When the drive of a litter box stalls, its pinion can lift the empty drum off its front rollers with about 50 N. This part holds the drum down, yet an owner must free it with one finger for washing. The drum's front neck is a ring with an inside radius of 137 mm; take its end face as datum, with distances counted outward.
The part stands on a level floor 190 mm below the drum's axis, solid from 1.5 to 21.8 mm out and 52.6 mm wide between walls. Two 2.3 mm pilot holes for 2.9 mm thread-forming screws lie in it, 8 mm out and 19 mm to either side of the middle. While the housing is on, a notch about 28 mm wide in the entry tube closes in behind the part, with its stop 6.8 mm out. Litter and urine get there. 20,000 are made a year.

One springy piece can be both hook and hinge, so I use acetal, which bends often without cracking. It is injection moulded.

The arm is 2.8 mm thick and 26 mm wide at its root, and narrows by 4 degrees a side. Its hook sits 54.2 mm above the floor, 1.2 mm clear of the neck's inside, and reaches 4.5 mm into the neck. Lifting with 50 N at most 8 mm from the arm's middle gives 400 N mm; the arm is 18.4 mm wide there, and 400 / 24 mm³ = 17 MPa.

To free the drum, the arm bends by 6 degrees. That moves the hook 5 mm and takes about 12 N. With the housing on, the entry tube's stop is about 2.5 mm behind the arm, less than the hook's reach, so the latch can't let go. A ramp on top lets a neck coming down push the hook aside. The foot is 52 mm wide and has two screw holes.

The part in build123d (millimetres):

```python
"""Drum latch. It holds the front neck on its rollers against the pinion's lift; with the housing off, a finger pulls it aside with 12 N.
x points outward from 2 mm outside the neck's end face, and z up from the floor."""

import math
from build123d import *

def tan(angle):
    return math.tan(math.radians(angle))


WALL = 3
DRAFT = 1
RIB_DRAFT = 0.55
SHUT_DRAFT = 4  # where steel shuts on steel
CLEAR = {2.2: 2.5, 2.9: 3.2, 3.5: 3.9, 3: 3.4, 4: 4.4}
AXIS_Z = 362
FRONT_NECK_R = 140
LATCH_Z = 172
LATCH_W = 26
LATCH_T = 2.8
LATCH_HOOK = 6.5
LATCH_RAMP = 10
LATCH_FOOT = 18
LATCH_FOOT_W = 52
LATCH_H = AXIS_Z - FRONT_NECK_R + WALL + 1.2 - LATCH_Z  # the hook lies just clear in the front neck, 4.5 deep
LATCH_HOLES = [(6, -19), (6, 19)]


def outline(points):
    """A sketch through corners (x, y) or (x, y, radius)."""
    with BuildSketch() as sketch:
        with BuildLine():
            Polyline(*[p[:2] for p in points], close=True)
        make_face()
        for x, y, radius in (p for p in points if len(p) > 2 and p[2] > 0):
            fillet(sketch.vertices().sort_by_distance((x, y, 0))[0], radius)
    face = sketch.sketch.face()
    return face if face.normal_at().Z > 0 else -face


def oblong(x0, x1, y0, y1, radius=0):
    return outline([(x0, y0, radius), (x1, y0, radius), (x1, y1, radius), (x0, y1, radius)])


def prism(face, root, tip, draft=0.0, on=Plane.XY, mode=Mode.ADD):
    """The face extruded from root to tip, narrowing by the draft."""
    face = on.offset(root).from_local_coords(face if tip > root else -face)
    extrude(face, abs(tip - root), taper=draft, mode=mode)


def pad(x0, x1, y0, y1, root, tip, radius=0, draft=DRAFT, on=Plane.XY, mode=Mode.ADD):
    prism(oblong(min(x0, x1), max(x0, x1), min(y0, y1), max(y0, y1), radius), root, tip, draft, on, mode)


def turned(points, at=((0, 0),), on=Plane.XY, mode=Mode.ADD):
    """A profile (r, z) revolved about the plane's normal, at each of the places."""
    body = Solid.revolve(Plane.XZ.from_local_coords(points if isinstance(points, Face) else outline(points)), 360, Axis.Z)
    add([body.moved(on.location * Pos(x, y)) for x, y in at], mode=mode)


def pegs(at, radius, root, tip, draft=RIB_DRAFT, on=Plane.XY, mode=Mode.ADD):
    """Round pegs of that radius at the tip, wider toward the root."""
    turned([(0, root), (radius + abs(tip - root) * tan(draft), root), (radius, tip), (0, tip)], at, on, mode)


def bores(at, d, start, end, on=Plane.XY):
    pegs(at, d / 2, start, end, 0, on, Mode.SUBTRACT)


def latch_lean(z):
    return -z * tan(RIB_DRAFT)


def latch_taper(top):
    """Trims the latch's arm, which narrows from its root to the hook."""
    pad(-4 * LATCH_HOOK, LATCH_FOOT, -LATCH_W / 2, LATCH_W / 2, 0, top, draft=SHUT_DRAFT, mode=Mode.INTERSECT)


top = LATCH_H + LATCH_RAMP
with BuildPart() as latch:
    prism(outline([(0, 0), (LATCH_T + 3, 0), (LATCH_T + 3, WALL), (LATCH_T, WALL, 2), (LATCH_T + latch_lean(top), top, 1), (latch_lean(top), top), (0.05 - LATCH_HOOK, LATCH_H + 1.5), (-LATCH_HOOK, LATCH_H), (latch_lean(LATCH_H), LATCH_H)]),
          -LATCH_W, LATCH_W, on=Plane.XZ)
    latch_taper(top)
    for side in (-1, 1):  # three ribs are left of the ramp
        pad(-2 * LATCH_HOOK, latch_lean(top) + 0.3, side * 0.9, side * (LATCH_W / 2 - top * tan(SHUT_DRAFT) - 1.8), top + 1, LATCH_H + 2.5, draft=RIB_DRAFT, mode=Mode.SUBTRACT)
    pad(0, LATCH_FOOT, -LATCH_FOOT_W / 2, LATCH_FOOT_W / 2, 0, WALL, 3)
    bores(LATCH_HOLES, CLEAR[2.9], 0, WALL)

result = latch.part
```
